- Joins a robot's carbon rod to a ball joint that can pop off in a crash.
- Datum: ball centre; z along the rod, x toward the stud that carries the ball.
- Plastic liner: a Ø16 half ball, open toward +x, with a Ø15.4 snap bead about 3 mm behind its rim. Pressed in by hand press, so air must escape.
- Stud: Ø6.5 neck to x 9, a cone to Ø11 at x 15, then wider. The rod swings up to 55° toward it.
- Rod tube: Ø12, starting at z 48.5, bonded in.
- Pin: Ø4, pressed through along y at z 42. Springs pull it toward +x with 70 N. The spring eyes start 7.2 mm either side of the rod's axis.
- Rod force up to 276 N, reversing; every gram is swung.
- 1,440 a year.

The part is round about the rod's axis except for its cup, so it is turned from 6061-T6 bar; cup and face are then milled. Aluminium keeps the swung mass low.

A Ø22 ball round the Ø16 cup leaves a 3 mm wall. It blends at 35 mm radius into a Ø14 sleeve, which fits between the spring eyes. The cup is a full half ball with its face through the ball's centre, so it holds the rod's pull inside the rim and still lifts off sideways. Above the cup the face runs out in a 35 mm radius scallop, so the body clears the stud when the rod swings toward it.

A groove in the cup takes the liner's bead, and a 2 mm hole at the pole lets the air out.

The tube sits 19.5 mm deep in a Ø12.1 bore. At 276 N the glue carries 276 / (π × 12 × 19.5) = 0.4 MPa. The springs also bend the rod, with 70 × 42 = 2,940 N mm, which adds up to 2,940 / (π × 6² × 19.5) = 1.3 MPa. Together that is 1.7 MPa, far under the 15 MPa or so that a structural epoxy holds in shear. The pin's hole lies below that bore, in solid metal.

The model, in build123d:

```python
"""Socket end."""

from math import cos, radians, sin, sqrt
from build123d import *

SOCKET_D, SLEEVE_D, SLEEVE_END, SOCKET_BLEND = 22, 14, 68, 35
SOCKET_FACE = 0  # the cup is a full half ball, so that the rod's force bears inside the liner's rim; its springs hold it on
SCALLOP_FROM, SCALLOP_R, POLE_HOLE = 9, 35, 2
CUP_D = 16
CUP_GROOVE_D = 16
CUP_GROOVE_FROM = -4.3
CUP_GROOVE_W = 1.5
TUBE_LAP = 20
TUBE_SEAT_D = 12.1
PIN_AT = 42
PIN_D = 4
DOWN = (Align.CENTER, Align.CENTER, Align.MAX)


def bore(diameter, depth, lead_in=0):
    """A hole down from each of the current locations."""
    Cylinder(diameter / 2, depth, align=DOWN, mode=Mode.SUBTRACT)
    if lead_in:
        Cone(diameter / 2, diameter / 2 + lead_in, lead_in, align=DOWN, mode=Mode.SUBTRACT)


def facing(point, way):
    """A location whose z points that way."""
    return Plane(origin=point, z_dir=way).location


SOCKET_WAIST = sqrt((SOCKET_D / 2 + SOCKET_BLEND) ** 2 - (SLEEVE_D / 2 + SOCKET_BLEND) ** 2)
SOCKET_TANGENT = tuple(v * SOCKET_D / (SOCKET_D + 2 * SOCKET_BLEND) for v in (SLEEVE_D / 2 + SOCKET_BLEND, SOCKET_WAIST))
SCALLOP_END = (SOCKET_FACE + SCALLOP_R * (1 - cos(radians(60))), SCALLOP_FROM + SCALLOP_R * sin(radians(60)))


def cup(diameter, hole, floor):
    """A half ball under z = 0, with a pin at its pole."""
    pole = -sqrt(diameter**2 - hole**2) / 2
    with BuildPart() as room:
        with BuildSketch(Plane.XZ):
            with BuildLine():
                Polyline((diameter / 2, 0), (0, 0), (0, floor), (hole / 2, floor), (hole / 2, pole))
                RadiusArc((hole / 2, pole), (diameter / 2, 0), -diameter / 2)
            make_face()
        revolve(axis=Axis.Z)
    return room.part


with BuildPart() as socket:
    with BuildSketch(Plane.XZ):
        with BuildLine():
            ThreePointArc((0, -SOCKET_D / 2), (SOCKET_D / 2, 0), SOCKET_TANGENT)
            RadiusArc(SOCKET_TANGENT, (SLEEVE_D / 2, SOCKET_WAIST), SOCKET_BLEND)
            Polyline((SLEEVE_D / 2, SOCKET_WAIST), (SLEEVE_D / 2, SLEEVE_END), (0, SLEEVE_END), (0, -SOCKET_D / 2))
        make_face()
    revolve(axis=Axis.Z)
    with BuildSketch(Plane.XZ):  # the cup's face runs out in a scallop, which clears the stud
        with BuildLine():
            Polyline(SCALLOP_END, (SCALLOP_END[0], -SOCKET_D), (SOCKET_FACE, -SOCKET_D), (SOCKET_FACE, SCALLOP_FROM))
            RadiusArc((SOCKET_FACE, SCALLOP_FROM), SCALLOP_END, SCALLOP_R)
        make_face()
    extrude(amount=SOCKET_D, both=True, mode=Mode.SUBTRACT)
    with Locations(Rot(0, 90, 0)):
        add(cup(CUP_D, POLE_HOLE, -SOCKET_D), mode=Mode.SUBTRACT)
        with Locations((0, 0, CUP_GROOVE_FROM + CUP_GROOVE_W)):
            bore(CUP_GROOVE_D, CUP_GROOVE_W)
    with Locations((0, 0, SLEEVE_END)):
        bore(TUBE_SEAT_D, TUBE_LAP, 0.3)
    with Locations(facing((0, SLEEVE_D, PIN_AT), (0, 1, 0))):
        bore(PIN_D, 2 * SLEEVE_D)

result = socket.part
```
